- Joins the feet of the two rails of a mast's moving inner frame, and carries the shelf on which the lift cylinder stands.
- Datums: middle plane, front face of the rails, top of the shelf.
- Rails: flanges from 264 to 310 mm on each side of the middle.
- Shelf: 15 mm thick, behind this part. The cylinder's axis is 50 mm behind the rails' front face and pushes down with up to 25 kN. Two gussets stand 38 mm above the shelf.
- Two energy-chain brackets, up to 25 mm deep, sit on this part's front, each on two M5 screws 16 mm apart: at 4 and 105 mm left of the middle, centred 85 mm above the shelf.
- A cable post, 24 × 15 mm, stands on the upper edge, 121 mm to the left.
- The frame rises through a fixed opening 626 mm wide; a fixed sheet stands 48 mm in front of the rails.
- 200 a year.

The bar bends under the cylinder and twists, because the cylinder stands behind it. I use one flat S355 plate, 590 × 120 × 20 mm, laser-cut and welded across the rails' front faces.

Depth is scarce in front: 48 mm less the 25 mm brackets leaves 23. So 20 mm passes the fixed sheet with 3 mm to spare, and strength must come from height. Over 528 mm of clear span, 25 kN × 528 / 4 on 48,000 mm³ gives 69 MPa. Half the twist goes to each end: 12.5 kN × 60 mm over 14,400 mm³ is 52 MPa of shear. Together they make about 114 MPa.

The 120 mm height also reaches past the shelf's gussets and gives the bracket screws metal all round.

At 590 mm the bar laps each rail by 31 mm, keeps 18 mm to each side of the opening, and leaves a ledge on the rail for the end weld. Four M5 threads are its only holes.

CAD program (OpenSCAD, mm):

```openscad
// Foot crossbar, seen from the front: y = 0 is its lower edge, 20 mm below the shelf's top; z = 0 lies on the rails, and z points forward.

$fn = 96;

CLIP_REACH = 16;
RAIL_Y = 590;
CROSSBAR_L = 590;
CROSSBAR_T = 20;
FOOT_BAR = [150, 120];
BACK_Y = 715;
END_L = 30;
END_RISE = 14;
END_SCREWS = [[CLIP_REACH, -8], [CLIP_REACH, 8]];
HOSE_RADIUS = 110;
LEAD_RADIUS = (BACK_Y - RAIL_Y) / 2 - END_RISE;
LOOP_FOOT = FOOT_BAR[0] + FOOT_BAR[1] - END_L / 2;
HOSE_X = 200;
LEAD_X = -218;
HOSE_MOVING_X = HOSE_X - 2 * HOSE_RADIUS;
LEAD_MOVING_X = LEAD_X + 2 * LEAD_RADIUS;
eps = 0.1;

module holes(d, spots, t) {
    for (p = spots)
        translate([p[0], p[1], -eps])
            cylinder(d = d, h = t + 2 * eps);
}

module make_flat_bar(length, height, t) {
    translate([-length / 2, 0, 0])
        cube([length, height, t]);
}

difference() {
    make_flat_bar(CROSSBAR_L, FOOT_BAR[1], CROSSBAR_T);
    for (x = [HOSE_MOVING_X, LEAD_MOVING_X])
        translate([x, LOOP_FOOT - FOOT_BAR[0], 0])
            holes(5, END_SCREWS, CROSSBAR_T);
}
```
